In each finger drive of a prosthetic hand, a nut is pushed along by this part. Zero is the front face of the front thrust bearing; forward is positive.

Behind zero sit a bearing (to -3.5), a 2.5 mm web with a 3.00 mm bush, a second bearing (to -9.5) and a gear (-12.8 to -9.5). Both bearings have 3 mm bores. The gear's bore is 3 mm with a flat 1.2 mm from the axis; an M2.5 nut, 2 mm high, must draw it up so that the bearings have no play, and thread-locker holds it there.

In front, the driven nut has 6 mm of M4 × 0.7 thread and works between 1.8 and 25.9 mm. Its hollow rod is blind: nothing may pass 24.8 mm.

Up to 510 N either way, 74 mN m, 1,030 rpm. Greased, unsealed. Four per hand, 1,200 a year.

Thread and bearing seat belong on one axis, so this is a single piece of 420 steel, turned from quenched and tempered bar with a yield of 600 MPa.

A 4.2 mm collar bears on the front bearing: 510 N on 6.8 mm² is 75 MPa. A 3 mm relief before the thread lets the tool run out, and carries 72 MPa. The thread ends at 24.5, which leaves 0.3 mm to the blind end. With the nut at its far end about 4 mm of thread still hold.

The rear shaft is 2.97 mm with a flat for the gear. It steps down to M2.5 at -11.4, which lies inside the gear. The nut therefore clamps the gear and bearings and not the shoulder. A 510 N pull puts about 150 MPa on that thread.

CAD program (CadQuery, mm):

```python
"""Lead screw."""

import cadquery as cq

PIVOT_D = 3
PIVOT_PLAY = 0.03
SCREW_D = 4
SCREW_REACH = 24.5
SCREW_END_D = 2.5
SCREW_END_L = 3.9
SHAFT_FLAT = 1.2  # from the axis of the 3 mm shafts
GEAR_W = 3
PLATE_X = 37
GEAR_GAP = 0.3
BEARING_WEB = 2.5
THRUST_W = 3.5
COLLAR_D = 4.2
GEAR_X = PLATE_X - GEAR_GAP - GEAR_W
THRUST_X = PLATE_X + THRUST_W + BEARING_WEB
COLLAR_X = THRUST_X + THRUST_W


def block(x0, x1, y0, y1, z0, z1):
    return cq.Workplane("XY").box(x1 - x0, y1 - y0, z1 - z0, centered=False).translate((x0, y0, z0))


def turned(profile):
    """A body of revolution about Z from (diameter, z) corners."""
    return (
        cq.Workplane("XZ")
        .polyline([(d / 2, z) for d, z in profile])
        .close()
        .revolve(360, (0, 0), (0, 1))
    )


SHAFT_D, FLAT_ON_SHAFT = PIVOT_D - PIVOT_PLAY, SHAFT_FLAT - 0.02
SCREW_SHOULDER = GEAR_X + 1.4 - COLLAR_X  # from the collar, like the rest of the lead screw
SCREW_FLAT_END = PLATE_X + 0.3 - COLLAR_X
SCREW_FRONT = [(COLLAR_D, 0), (COLLAR_D, 0.8), (3, 0.8), (3, 2), (SCREW_D, 2), (SCREW_D, SCREW_REACH - 0.5), (SCREW_D - 1, SCREW_REACH)]
SCREW_REAR = [(SCREW_END_D - 0.6, SCREW_SHOULDER - SCREW_END_L), (SCREW_END_D, SCREW_SHOULDER - SCREW_END_L + 0.3), (SCREW_END_D, SCREW_SHOULDER),
              (SHAFT_D, SCREW_SHOULDER), (SHAFT_D, 0)]

screw = turned([(0, SCREW_REAR[0][1]), *SCREW_REAR, *SCREW_FRONT, (0, SCREW_REACH)])
screw = screw.cut(block(FLAT_ON_SHAFT, 3, -3, 3, -20, SCREW_FLAT_END))

result = screw
```
